- Job: on each side wall of a rack housing, hold a drawer down, stop it at full travel and give its latch something to hook.
- Datum: wall's inner face x = 0, front stop face y = 0, mid-height z = 0. The opposite wall is a mirror image, but with the heights of its two ear screws exchanged.
- The drawer's rolled edge runs at x = 1.7 to 6.7, its top at z = -13.4, with 0.7 mm of play wanted.
- A stop barb 9 wide, centred on x = 12, reaches z = -11.3. It must be met at y = 12.5 with 50 N.
- The latch comes through at x = 9, z = 0. It is 8.4 wide with a neck 6.4 high and barbs 8.4 high, and expects 1.2 mm of metal at y = 0 to 1.2. Pull 50 N.
- Ear screws: M4 at (y 33, z 5.5) and (y 91, z -5.5), done up from outside.
- 8,000 a year.

All three jobs fit on one pressing: 1.2 mm DC01, blanked and bent in a die, spot welded to the wall and coated with the housing. It is a channel 25.4 mm high with 6 mm ledges. The lower ledge lies at z = -12.7, 0.7 above the drawer's edge.

Each ledge widens to 16 mm at the front as a stop lug whose rear edge is at y = 12.5. The barb loads it in the plane of the sheet: 50 x 6 / (1.2 x 10² / 6) = 15 MPa. Both ledges have the lug, so the same part turned over fits the other wall.

The front is bent inward as a tab 21 mm high. Its 9.4 x 7.3 hole clears the latch's neck by 0.45 and leaves each barb 0.55 mm of catch. At the tab's bend 50 N gives 50 x 6.8 / (21 x 1.2² / 6) = 67 MPa.

Two 5.4 mm holes take clinch nuts for the ear screws.

CAD program (OpenSCAD, mm):

```openscad
// Guide. Channel whose lower ledge holds the drawer down and stops it; its front tab takes the latch.

$fn = 96;

HEIGHT = 43.65;
MID = HEIGHT / 2;
T = 1;
T_PLATE = 1.2;
BEND_R = 1;
CORNER_R = 2;
CLINCH_HOLE = 5.4;
WIDTH = 434;
HALF = WIDTH / 2;
INNER = HALF - T;
// channels inside the walls
GUIDE_Z = 9.1;
GUIDE_LEDGE = 6;
GUIDE_START = 2.5;
GUIDE_END = 224;
GUIDE_HALF = MID - GUIDE_Z;
// each ledge starts with a stop lug
LUG_W = 16;
LUG_Y = 12.5;
TAB_W = 16;
TAB_H = 21;
TAB_HOLE = [9.4, 7.3]; // the latch's barbs catch by 0.55 above and below
EAR_SLOTS = [[33, 24, 64, 5.5], [91, 78, 118, -5.5]];
LATCH_X = 207;

t = T_PLATE;
eps = 0.01;

// Points of a counterclockwise quarter circle.
function arc(center, r, start) = [
    for (i = [0 : $fn / 4])
        let (a = start + i * 360 / $fn)
            center + r * [cos(a), sin(a)]
];

// Extrudes an XZ profile from y = start to y = end.
module along_y(start, end) {
    translate([0, end, 0])
        rotate([90, 0, 0])
            linear_extrude(end - start)
                children();
}

// Rectangle from x = 0, centred in height, with both left corners rounded.
module round_left(w, h, r) {
    polygon(concat(
        [[w, -h / 2], [w, h / 2]],
        arc([r, h / 2 - r], r, 90),
        arc([r, r - h / 2], r, 180)
    ));
}

// Rectangle from the origin, with the corner at the origin rounded.
module round_corner(w, l, r) {
    polygon(concat(
        [[w, 0], [w, l], [0, l]],
        arc([r, r], r, 180)
    ));
}

// Bent plate with ledges that reach to x = w.
module channel_profile(w) {
    difference() {
        round_left(w, 2 * GUIDE_HALF, BEND_R + t);
        translate([t, 0])
            round_left(w, 2 * (GUIDE_HALF - t), BEND_R);
    }
}

module channel() {
    along_y(GUIDE_START, GUIDE_END)
        channel_profile(GUIDE_LEDGE);
}

module tab() {
    intersection() {
        linear_extrude(TAB_H + 2 * eps, center = true)
            difference() {
                round_corner(TAB_W + eps, GUIDE_END, BEND_R + t);
                translate([t, t])
                    round_corner(TAB_W, GUIDE_END, BEND_R);
            }
        along_y(-eps, GUIDE_END + eps)
            translate([TAB_W, 0])
                mirror([1, 0])
                    round_left(TAB_W + eps, TAB_H, CORNER_R);
    }
}

module lugs() {
    along_y(GUIDE_START, LUG_Y)
        channel_profile(LUG_W);
}

module latch_hole() {
    x = TAB_HOLE[0] / 2 - CORNER_R;
    y = TAB_HOLE[1] / 2 - CORNER_R;
    along_y(-eps, t + eps)
        translate([INNER - LATCH_X, 0])
            polygon(concat(
                arc([x, y], CORNER_R, 0),
                arc([-x, y], CORNER_R, 90),
                arc([-x, -y], CORNER_R, 180),
                arc([x, -y], CORNER_R, 270)
            ));
}

module clinch_holes() {
    for (slot = EAR_SLOTS)
        translate([-eps, slot[0], slot[3]])
            rotate([0, 90, 0])
                cylinder(d = CLINCH_HOLE, h = t + 2 * eps);
}

difference() {
    union() {
        channel();
        tab();
        lugs();
    }
    latch_hole();
    clinch_holes();
}
```
